The removable skirt panel at each end of a transfer cart needs something to be screwed to along its upper edge. Design that member; 40 a year.

Measure across from the cart's centreline, positive to the right as you face the panel from outside, and up from the floor. The panel's M8 x 12 screws sit at -465, -158, +440 and +465 mm, all 465 mm up, and the panel is 3 mm thick. Behind it, the toe of a beam's flange lies 8 mm back from the panel's rear face, from 485 to 495 mm up. The corner posts end at ±1,025 mm. Hand slots in the panel reach up to 439.5 mm and must stay open; nothing may stand above 500 mm.

The panel with its fittings weighs about 25 kg, and other screws share it. The frame is welded, then painted, and used indoors.

This is a flat bar, 45 x 8 mm and 2,050 mm long, in mild steel. The 8 mm fills the space between flange and panel exactly, so the bar can be welded to the flange's toe and still give the panel a flat seat.

It stands from 450 to 495 mm above the floor. That overlaps the flange over its full 10 mm and leaves 10.5 mm free over the hand slots. The screw row then lies 15 mm above the lower edge.

Four M8 threads go right through. A 12 mm screw passes 3 mm of panel and uses all 8 mm of thread, enough for a light panel. The bar is only sawn beforehand; the threads are cut once the frame is welded, so shrinkage can't pull them out of line with the panel.

The model, in FreeCAD:

```python
"""End rail, seen from outside the cart: X to the right from the centreline, Y up from the bar's middle, which lies 472.5 above the floor, and Z outward."""

import FreeCAD as App
import Part
from FreeCAD import Vector

DECK_W = 2500
DECK_Z = 660
DECK_T = 15
OVERHANG = 12
FRAME_Z = DECK_Z - DECK_T
PANEL_T = 3
HIGH_ROW = 465
SIDE = DECK_W / 2 - OVERHANG - PANEL_T
END_SCREW_X = (-1085, -465, -158, 440, 465, 1085)
BEAM_H = 160
BEAM_T = 10
POST_T = 8
POST_LEG = 210
RAIL_H = 45
RAIL_T = POST_T
RAIL_Z = FRAME_Z - BEAM_H + BEAM_T - RAIL_H / 2
END_RAIL_L = 2 * (SIDE - POST_LEG)
END_RAIL_HOLES = END_SCREW_X[1:-1]
length = END_RAIL_L
width = RAIL_H
thickness = RAIL_T
holes = [(x, HIGH_ROW - RAIL_Z) for x in END_RAIL_HOLES]
diameter = 8

bar = Part.makeBox(length, width, thickness, Vector(-length / 2, -width / 2, -thickness / 2))
for x, y in holes:
    bar = bar.cut(Part.makeCylinder(diameter / 2, thickness + 2, Vector(x, y, -thickness / 2 - 1)))

result = bar
Part.show(result)
```
